Above the waist motor of a welding robot is a service well, open at the top. It needs a cover that keeps out spatter and drips but lets the shoulder motor's two cables through.

- The well is 176 mm across. Round it is a machined seat 212 mm across, which slopes 12° down to the rear. At the front, the room for lifting the motor out cuts into the seat, up to 101 mm from its centre.
- The seat has five M4 threads on a 196 mm circle, the first 36° from the uphill direction.
- The cables rise 20 mm to the rear of the centre. They already have M12 plugs on, and are then gripped by a slit grommet made for a 25 mm hole.
- The cover comes off whenever the motor is changed.

Make 500 a year.

With the slope already in the seat, the lid can be a flat disc and still shed drips. I laser cut it from 2 mm DC01 steel and paint it. Hot spatter does not burn through steel of that thickness, and the lid weighs only 0.5 kg, so one hand can lift it out.

The disc is 210 mm across, which leaves 1 mm all round in the seat. It rests on a land outside the well, 17 mm wide at the sides and 15 mm at the rear, where the slope carries the well's edge out to 90 mm from the centre. At the front, the room for lifting the motor out leaves a land of only 4 mm, but the lid still covers the opening. Five 4.5 mm holes match the threads, with 4.7 mm of sheet left outside each.

The 25 mm cable hole lies 20 mm to the rear of the centre, straight above the cables. The plugs pass through the bare hole first, and the slit grommet closes round the cables afterwards. No bend or stiffening rib is needed.

The model, in OpenSCAD:

```openscad
// Well lid.

$fn = 96;

eps = 0.01;

clear_m4 = 4.5;
cover_sheet = 2;

well_lid_d = 210;
screw_ring_d = 196;
screw_count = 5;
screw_first = 36;
grommet_d = 25;
grommet_at = [-20, 0];

module ring(d, count, first = 0) {
    for (k = [0 : count - 1])
        rotate([0, 0, first + 360 * k / count])
            translate([d / 2, 0, 0])
                children();
}

module hole(d) {
    translate([0, 0, -eps])
        cylinder(d = d, h = cover_sheet + 2 * eps);
}

difference() {
    cylinder(d = well_lid_d, h = cover_sheet, $fn = 360);

    ring(screw_ring_d, screw_count, screw_first)
        hole(clear_m4);

    translate(grommet_at)
        hole(grommet_d);
}
```
